A reverse gear in a car gearbox slides and spins on this fixed spindle, on needles that run directly on a 25 mm diameter. The spindle stands in an aluminium housing, in a 25.04 mm bore that is 45 mm deep. The bore's floor has a 10.5 mm hole, reachable from the other side, where a dry clutch must stay free of oil. Measured outward from the bore's mouth, the gear fills 15 to 46.8 mm in neutral and slides to the mouth when engaged. It must be stopped at 46.8 mm, where its end face spans 33.2 to 44 mm diameter. A moving fork comes as near as 55.8 mm. In reverse the gear presses sideways with about 21 kN, some 12 mm from the mouth, for moments only. Oil surrounds it at up to 120 °C. We need 200,000 a year.

Needles need a hard track, so the spindle is case-hardening steel 16MnCr5, hardened and ground to 25 mm. At the bore's mouth the load bends it with 21 kN × 12 mm = 252 Nm, which gives 32 × 252/(π × 0.025³) = 164 MPa.

The stop is a head in one piece with the spindle. At 38 mm diameter it overlaps the gear's end face by 2.4 mm all round. It is 7.5 mm thick and ends at 54.3 mm, clear of the fork. Cold heading forms it without turning the whole length down from 38 mm bar, which pays at this volume.

The other end fills the 45 mm bore. An M10 thread, 23 mm deep, lets a bolt through the floor draw the spindle home. Liquid gasket between the spindle's end and the floor keeps the oil from the clutch. The thread ends well short of the mouth, so the most heavily bent section is solid.

The model, in FreeCAD:

```python
"""Idler spindle. It slips into its seat, and a bolt from the clutch's side draws it onto the floor, in liquid gasket. Its head stops the idler in neutral.

Z runs into the bore, whose mouth is at z = 7 and whose floor is at z = 52."""

from math import radians, tan
import FreeCAD as App
import Part
from FreeCAD import Vector

IDLER_X = -12
IDLER_TRAVEL = 15
IDLER_NOSE = 4
IDLER_BACK = -27.8
IDLER_NEEDLES = (25, 32, 26)
SPINDLE_R = IDLER_NEEDLES[0] / 2
SPINDLE_SEAT = (IDLER_X + IDLER_TRAVEL + IDLER_NOSE, 52)
SPINDLE_HEAD = (19, 7.5)
SPINDLE_THREAD = 23

TAP_DRILL = {6: 5, 8: 6.8, 10: 8.5, 12: 10.5, 16: 14.5}


def tapped(thread, depth):
    """A tapped hole down from z = 0 that ends in a 140 degree point."""
    r = TAP_DRILL[thread] / 2
    bottom = -depth - 4
    point = r * tan(radians(20))
    return Part.makeCylinder(thread / 2, depth + 1, Vector(0, 0, -depth)).multiFuse([
        Part.makeCylinder(r, -depth - bottom, Vector(0, 0, bottom)),
        Part.makeCone(0, r, point, Vector(0, 0, bottom - point)),
    ])


SPINDLE_END = IDLER_X + IDLER_BACK

spindle = Part.makeCylinder(SPINDLE_R, SPINDLE_SEAT[1] - SPINDLE_END, Vector(0, 0, SPINDLE_END))
spindle = spindle.makeChamfer(1, [e for e in spindle.Edges if e.BoundBox.ZMin > SPINDLE_SEAT[1] - 0.1])
head = Part.makeCylinder(SPINDLE_HEAD[0], SPINDLE_HEAD[1], Vector(0, 0, SPINDLE_END - SPINDLE_HEAD[1]))
spindle = spindle.fuse(head).cut(tapped(10, SPINDLE_THREAD).translated(Vector(0, 0, SPINDLE_SEAT[1])))

result = spindle.removeSplitter()
Part.show(result)
```
